- Backbone of a heated lid: it carries the screw that presses a plate on sample tubes, and returns that force to hinge and latch.
- Datum: hinge axis, mid-plane, lid shut.
- Load: 300 N upward from a screw bearing, 24 mm seat, 76 forward; its flange lies against a face 26.5 up.
- Hinge pin 4 mm. Fixed knuckles begin at ±31.4; a spring needs the middle 26.
- Latch pin 4 mm, 147 forward, 24.4 up, carrying a hook 22 wide.
- Four bolt heads, 9 mm, rise to 29.5 up at ±46, 50 and 102 forward.
- 2.9 mm screws: lid shell at ±80.5, 21 and 72 forward; inner frame at ±26, 28.5 and 123.5 forward.
- The lid shell leaves ±84.5 at the height of the screw's bearing. Its ribs, 1.9 thick, hang past that height: from ±71 outward at 31.5 and 113 forward, and at ±63 from 23.5 forward to the rear.
- The lid must stop at 100 degrees on a steel back wall, 1 forward of the axis. The wall is flat up to 21 below the axis, then bends forward, 3 in outer radius, to its top 18 below. The fixed hinge half covers that wall to ±29.4.
- A 3.8 mm cable leaves toward the rear and needs strain relief.
- 3,000 a year.

The screw's 300 N acts near the middle of a 147 mm span, so the front pin takes 155 N and the moment beside the screw is 155 x 71 = 11,000 N mm. A 2 mm sheet 168 mm wide, less the 24 mm seat, has 96 mm³ of section: 115 MPa, a third of what S355 bears. Cast or welded parts are not needed.

Laser cutting and bending make everything from one blank. Curled knuckles hold both pins. At the rear a riser steps down to the hinge leaf, which is slotted for the spring. The bearing's seat is reamed, because it takes a press fit.

Two arms bend back at ±34 mm, beyond the covered part of the wall. They reach 20.5 mm behind the axis and meet the wall at 100 degrees. Only their tips touch, 20.6 mm below the axis, where the wall's bend has fallen back by 0.02 mm: less than 0.1 degree of the lid.

Holes of 11 mm let the bolt heads through. Wings reach out to the shell's screws. The riser has an 8 x 7.3 mm hole for a snap-in strain relief. Zinc plating protects it, except in the bores.

The part in FreeCAD (millimetres):

```python
"""Bridge. Carries the lead screw, and is hinge leaf, lid stop and latch bearer in one.

The hinge axis is at y = 164, z = 201. Y runs back and Z up.
"""

import math
import FreeCAD as App
import Part
from FreeCAD import Vector

sin, cos = (lambda a, f=f: f(math.radians(a)) for f in (math.sin, math.cos))
SIDES = (-1, 1)


def pairs(x, *others):
    """Places left and right of the middle."""
    return [(s * x, other) for other in others for s in SIDES]


CLEAR = 3.2
BUSH_HOLE = (8, 7.3)
BACK = 163
BLOCK_Y = 88
SIDE_RIBS, BACK_RIB_X = (51, 132.5), 63
OPENING = (138, 101)
BRIDGE_Z, BRIDGE_T, RISER_Y = 227.5, 2, 147
FRAME_SCREWS, SHELL_SCREWS = pairs(26, BLOCK_Y - 47.5, BLOCK_Y + 47.5), pairs(80.5, 92, 143)
POSTS = pairs(46, -26, 26)
HINGE_Y = 164
HINGE_Z = 201
OPEN = 100
KNUCKLE_R = 2.1
CURL = 285
LEAF_X = 31
COIL_X = 13
LEAF_EDGE = 156
STOP_X, STOP_Z, STOP_REACH = LEAF_X + 2 * BRIDGE_T, (208.5, 224), 20.5  # two arms of the bridge stop the open lid on the back wall
CABLE_X, CABLE_Z = -15, 216.5  # the lid's cable is gripped in the bridge's riser
LATCH_Y = 17
LATCH_Z = BRIDGE_Z - KNUCKLE_R
LATCH_X = 21.5
HOOK_X = 11
WEB_Y = 26
BEARING_D = 24

X, Y, Z = Vector(1, 0, 0), Vector(0, 1, 0), Vector(0, 0, 1)


def bent(width, t, across, *middle):
    """Sheet along a middle line with square corners, bent to an inside radius of one thickness."""
    sides, starts, ends = [], [], []
    for side in (-t / 2, t / 2):
        edges = []
        way = (middle[1] - middle[0]).normalize()
        start = middle[0] + across.cross(way) * side
        starts.append(start)
        for corner, after in zip(middle[1:], middle[2:]):
            turned = (after - corner).normalize()
            centre = corner + (turned - way) * (1.5 * t)
            first = corner - way * (1.5 * t) + across.cross(way) * side
            last = corner + turned * (1.5 * t) + across.cross(turned) * side
            halfway = centre + (way - turned).normalize() * (first - centre).Length
            edges.append(Part.LineSegment(start, first).toShape())
            edges.append(Part.Arc(first, halfway, last).toShape())
            start, way = last, turned
        end = middle[-1] + across.cross(way) * side
        edges.append(Part.LineSegment(start, end).toShape())
        ends.append(end)
        sides.append(edges)
    outline = sides[0] + [Part.LineSegment(*ends).toShape()] + sides[1][::-1] + [Part.LineSegment(*starts).toShape()]
    section = Part.Face(Part.Wire(outline))
    return section.translated(across * (-width / 2)).extrude(across * width)


def knuckle(width, t, start, way):
    """Sheet curled round a pin on the x axis."""
    section = Part.makePlane(width, t, Vector(-width / 2, KNUCKLE_R, 0))
    curl = section.revolve(Vector(0, 0, 0), X, CURL)
    return curl.rotated(Vector(0, 0, 0), X, start if way > 0 else start - CURL)


def at_back_wall(reach, gap=0):
    """The point of the lid, so far behind the hinge, that comes to the back wall when it is open."""
    return HINGE_Y + reach, HINGE_Z + (BACK + gap - HINGE_Y - reach * cos(OPEN)) / sin(OPEN)


top, leaf, arm = BRIDGE_Z + BRIDGE_T / 2, HINGE_Z + KNUCKLE_R + BRIDGE_T / 2, STOP_X - BRIDGE_T / 2
(wing_x, wing_y), (_, ear_y), rib_x, rib_y = SHELL_SCREWS[1], SHELL_SCREWS[3], OPENING[0] / 2 + 1, SIDE_RIBS[1] + 2
half = [(HOOK_X + 0.4, WEB_Y + 1), (HOOK_X + 0.4, LATCH_Y), (LATCH_X, LATCH_Y), (LATCH_X, WEB_Y), (36, 34), (wing_x + 3.7, wing_y - 7), (wing_x + 3.7, wing_y + 7),
        (rib_x, wing_y + 20), (rib_x, rib_y), (wing_x + 3.7, rib_y), (wing_x + 3.7, ear_y + 4), (BACK_RIB_X + 8, ear_y + 4), (BACK_RIB_X + 1.5, RISER_Y - 7.5), (LEAF_X + 4, RISER_Y - 7.5), (LEAF_X, RISER_Y - 4)]
outline = [Vector(x, y, BRIDGE_Z) for x, y in half + [(-x, y) for x, y in reversed(half)]]
bridge = Part.Face(Part.makePolygon(outline + outline[:1])).extrude(Z * BRIDGE_T)

holes = [(x, y, CLEAR / 2) for x, y in FRAME_SCREWS + SHELL_SCREWS]
holes.append((0, BLOCK_Y, BEARING_D / 2))
holes += [(x, BLOCK_Y + y, 5.5) for x, y in POSTS]
bridge = bridge.cut([Part.makeCylinder(r, BRIDGE_T + 2, Vector(x, y, BRIDGE_Z - 1)) for x, y, r in holes])

riser = bent(2 * LEAF_X, BRIDGE_T, X, Vector(0, RISER_Y - 5, top), Vector(0, RISER_Y, top), Vector(0, RISER_Y, leaf), Vector(0, HINGE_Y, leaf))
riser = riser.cut(Part.makeBox(2 * COIL_X, 20, BRIDGE_T + 2, Vector(-COIL_X, LEAF_EDGE, leaf - BRIDGE_T / 2 - 1)))
bridge = bridge.fuse(riser).removeSplitter()

stop_z = sum(STOP_Z) / 2
stops = [bent(STOP_Z[1] - STOP_Z[0], BRIDGE_T, Z, Vector(-arm, RISER_Y + 4, stop_z), Vector(-arm, RISER_Y, stop_z),
              Vector(arm, RISER_Y, stop_z), Vector(arm, RISER_Y + 4, stop_z))]
profile = [(RISER_Y + 4, STOP_Z[0]), (HINGE_Y + 6, STOP_Z[0]), at_back_wall(STOP_REACH - 4), at_back_wall(STOP_REACH), (HINGE_Y + STOP_REACH, STOP_Z[0]),
           (HINGE_Y, STOP_Z[1]), (RISER_Y + 4, STOP_Z[1])]
for x in (STOP_X - BRIDGE_T, -STOP_X):
    points = [Vector(x, y, z) for y, z in profile]
    stops.append(Part.Face(Part.makePolygon(points + points[:1])).extrude(X * BRIDGE_T))
bridge = bridge.fuse(stops).removeSplitter()

# takes a strain relief bushing
bush = Part.makeCylinder(BUSH_HOLE[0] / 2, 2 * BRIDGE_T, Vector(CABLE_X, RISER_Y - BRIDGE_T, CABLE_Z), Y)
bush = bush.common(Part.makeBox(2 * BUSH_HOLE[0], 2 * BRIDGE_T, BUSH_HOLE[1],
                                Vector(CABLE_X - BUSH_HOLE[0], RISER_Y - BRIDGE_T, CABLE_Z - BUSH_HOLE[1] / 2)))
bridge = bridge.cut(bush)

knuckles = []
for s in SIDES:
    knuckles.append(knuckle(LEAF_X - COIL_X, BRIDGE_T, 90, -1).translated(Vector(s * (LEAF_X + COIL_X) / 2, HINGE_Y, HINGE_Z)))
    knuckles.append(knuckle(LATCH_X - HOOK_X - 0.4, BRIDGE_T, 90, 1).translated(Vector(s * (LATCH_X + HOOK_X + 0.4) / 2, LATCH_Y, LATCH_Z)))

result = bridge.fuse(knuckles).removeSplitter()
Part.show(result)
```
